Between neighbouring arms, the hub of a crop-spraying drone is open at the side. This part closes one such gap against spray and carries no flight load.
- It stands between two flat plates, 40 mm apart and 2 mm thick.
- Each plate has two 3.4 mm holes for it, 60 mm apart, on a line 4 mm inside the plate's straight edge. Nothing may stand proud of the plates' outer faces.
- Metal arm clamps flank it, and their sides open outward at 30° to its ends. The clear width is 83.2 mm at 7.5 mm inside the edge.
- It must stay inside the plates' edge.
- It is fitted by hand before the upper plate goes on, and must then be held without screws.
- Outdoors, with farm chemicals and daily hosing.
- 360 a year.

With no load to carry, weight and easy fitting decide. I print it in PA12 powder, which makes pegs and pockets in one piece without a mould.

The block is 82.5 mm long, 39.7 mm high and 7 mm thick. At its inner corners it clears the clamps by about 0.3 mm. Its face stands 0.5 mm inside the plates' edge.

Two 3 mm pegs run through the full height and stick out 1.7 mm at each end, which keeps them inside the plates' outer faces. Once the upper plate is on, the block can't leave. The peg ends have a 0.4 mm chamfer, because the upper plate must find all its pegs at once.

The height leaves room for the print's scatter of about 0.3 mm. With a body of the full 40 mm and peg ends of 2 mm, a tall block would hold the plates apart, and long pegs would stand proud by as much. So both are 0.3 mm shorter, which makes 43.1 mm over the pegs. The block stands on the lower plate with a slit of 0.3 mm above it, and its pegs still reach 1.4 mm into the upper plate.

From behind, three pockets leave a 2 mm face, 2 mm ribs and ends, and 3 mm along top and bottom. They are open on one side, so loose powder falls out.

The part in CadQuery (millimetres):

```python
"""Side block. Closes the hub between two arms; its face looks along +x.

The origin is the block's middle: halfway between the plates, and 4 mm inside their edge.
"""

import cadquery as cq

SHEET = 2
HUB_GAP = 40
BLOCK_L, BLOCK_T, BLOCK_WALL, PEG_D, PEG_PITCH = 82.5, 7, 2, 3, 60
LEAD_IN = 0.4
SCATTER = 0.3  # of the print: the body and each peg's end are so much shorter than their room
BLOCK_H = HUB_GAP - SCATTER

pockets = (  # behind the face
    cq.Workplane("YZ", origin=(-BLOCK_T / 2, 0, 0))
    .rarray(BLOCK_L / 3 - BLOCK_WALL / 3, 1, 3, 1)
    .rect((BLOCK_L - 4 * BLOCK_WALL) / 3, BLOCK_H - 3 * BLOCK_WALL)
    .extrude(BLOCK_T - BLOCK_WALL)
    .edges("|X")
    .fillet(3)
)

result = (
    cq.Workplane("XY")
    .box(BLOCK_T, BLOCK_L, BLOCK_H)
    .cut(pockets)
    .rarray(1, PEG_PITCH, 1, 2)
    .cylinder(BLOCK_H + 2 * (SHEET - SCATTER), PEG_D / 2)
    .faces("<Z or >Z")
    .edges()
    .chamfer(LEAD_IN)
)
```
